A pole-top fuse cutout carries all its live parts on one insulator, which an earthed steel insert holds by the middle. It works at 22 kV to earth, leaning 25°. Heights are along its axis, from the middle.

- Each end takes a steel bar 24 mm wide and 12.7 mm thick, with its inner face at 164.5 mm. Both bars leave on the outward side, and their tails reach 17 mm behind the axis.
- A 17.5 mm round shank enters the middle from the opposite side, square to the axis, and stops 4 mm past it.
- Poured cement beds all three. None may pull out or turn.
- Creepage from the middle to either end: at least 350 mm.
- The falling fuse puts up to 80 N m on the lower end (estimate).
- Life: 30 years in rain, sun and light pollution.
- Room: 390 mm long, 90 mm radius.
- 20,000 a year.

Thirty years under voltage in the rain call for a surface that doesn't track, so this is glazed porcelain, turned and slotted before firing.

Each half has five sheds, 127 mm across on a 62 mm core. Going out and back over them adds 5 × 65 = 325 mm of path, and the rims and the core between them take it past 350 mm. In the core between the cavities, the blow of the fall gives 80,000 / 23,400 = 3.4 MPa.

Fired sizes scatter, so nothing fits directly. The end slots are 34 mm wide, which leaves 5 mm of cement on each side of the bar, and they are open outward to let it leave. The shank's socket is 28 mm in diameter. The waist swells to 89 mm there, to make up for the porcelain that the socket removes.

Smooth walls would hold the cement by bond alone. Round hollows, 4.5 mm deep in the walls of all three cavities, fill with cement and lock it against pulling and turning.

The part in CadQuery (millimetres):

```python
"""Insulator."""

import cadquery as cq

INSULATOR_HALF, BOSS_R, CORE_R, WAIST_R, WAIST_HALF = 186, 36, 31, 44.5, 27
SHED_R, SHED_RIM, SHED_FIRST, SHED_PITCH, SHEDS, SHED_DROOP = 63.5, 8, 47.5, 22, 5, 2.5
SLOT_W, SLOT_BACK, SLOT_FLOOR, CEMENT_TOP = 34, -24, 155, 182
SOCKET_D, SOCKET_END = 28, 6
CEMENT_KEY, END_KEYS, CENTRE_KEYS = 4.5, (-5, 15), (-10, -26)  # hollows in the porcelain that the cement fills


def outline(corners):
    """A polygon from corners (x, y) or, where rounded, (x, y, radius)."""
    points = [c[:2] for c in corners]
    sketch = cq.Sketch().polygon(points + points[:1])
    for x, y, radius in (c for c in corners if len(c) > 2):
        sketch = sketch.reset().vertices(cq.selectors.NearestToPointSelector((x, y, 0))).fillet(radius)
    return sketch.reset()


def spun(corners):
    """A body of revolution about z from corners (r, z)."""
    return cq.Workplane("XZ").placeSketch(outline(corners)).revolve(360, (0, 0, 0), (0, 1, 0))


def porcelain():
    """The insulator as turned."""
    def sheds(first):
        return [corner for z in (first + k * SHED_PITCH for k in range(SHEDS)) for corner in
                ((CORE_R, z - 4.5, 4), (SHED_R, z - SHED_RIM / 2, 3.9), (SHED_R, z + SHED_RIM / 2, 3.9), (CORE_R, z + 7, 4))]
    lower, upper = sheds(-SHED_FIRST - (SHEDS - 1) * SHED_PITCH - SHED_DROOP), sheds(SHED_FIRST - SHED_DROOP)
    return spun([(0, -INSULATOR_HALF), (BOSS_R - 1.5, -INSULATOR_HALF, 7), (BOSS_R + 1, -148, 6), *lower[1:-1], (CORE_R, -35, 3), (CORE_R, -WAIST_HALF - 1, 3),
                 (WAIST_R, -WAIST_HALF, 8), (WAIST_R, WAIST_HALF, 8), (CORE_R, WAIST_HALF + 1, 3), *upper[:-1],
                 (BOSS_R + 1, 153, 8), (BOSS_R - 1.5, INSULATOR_HALF, 7), (0, INSULATOR_HALF)])


def end_slot(top):
    return (
        cq.Workplane("XY", origin=(SLOT_BACK, -SLOT_W / 2, SLOT_FLOOR))
        .box(2 * SHED_R - SLOT_BACK, SLOT_W, top - SLOT_FLOOR, centered=False)
        .edges("|Z").fillet(12)
        .faces("<Z").edges().fillet(8)
    )


def cement_keys(width, places, z):
    """Round hollows in both walls of a cavity lock the cement against pulling out and turning."""
    r, half = CEMENT_KEY + 1, width / 2 + CEMENT_KEY
    return (
        cq.Workplane("XZ", origin=(0, half, z))
        .pushPoints([(x, 0) for x in places])
        .circle(r)
        .extrude(2 * half)
        .edges("%CIRCLE").fillet(r - 0.5)
    )


def end_keys():
    return cement_keys(SLOT_W, END_KEYS, (SLOT_FLOOR + CEMENT_TOP) / 2 + 1)


def centre_socket(top):
    return (
        cq.Workplane("ZY", origin=(SOCKET_END, 0, 0))
        .circle(SOCKET_D / 2)
        .extrude(top + SOCKET_END)
        .union(cement_keys(SOCKET_D, CENTRE_KEYS, 0))
    )


def turned(body):
    """The same body at the other end."""
    return body.rotate((0, 0, 0), (1, 0, 0), 180)


def on_slot_mouth(edge):
    """The slot's edges in the end face and down the open side of the boss."""
    centre = edge.Center()
    if abs(centre.z) > INSULATOR_HALF - 0.01:
        return edge.geomType() != "CIRCLE" or edge.radius() < SLOT_W / 2
    return centre.x > 20 and abs(centre.z) > SLOT_FLOOR - 0.1


slot = end_slot(INSULATOR_HALF + 1)
part = porcelain().cut(slot).cut(turned(slot))
part = part.edges().filter(on_slot_mouth).fillet(3)

keys = end_keys()
result = part.cut(centre_socket(SHED_R)).cut(keys).cut(turned(keys))
```
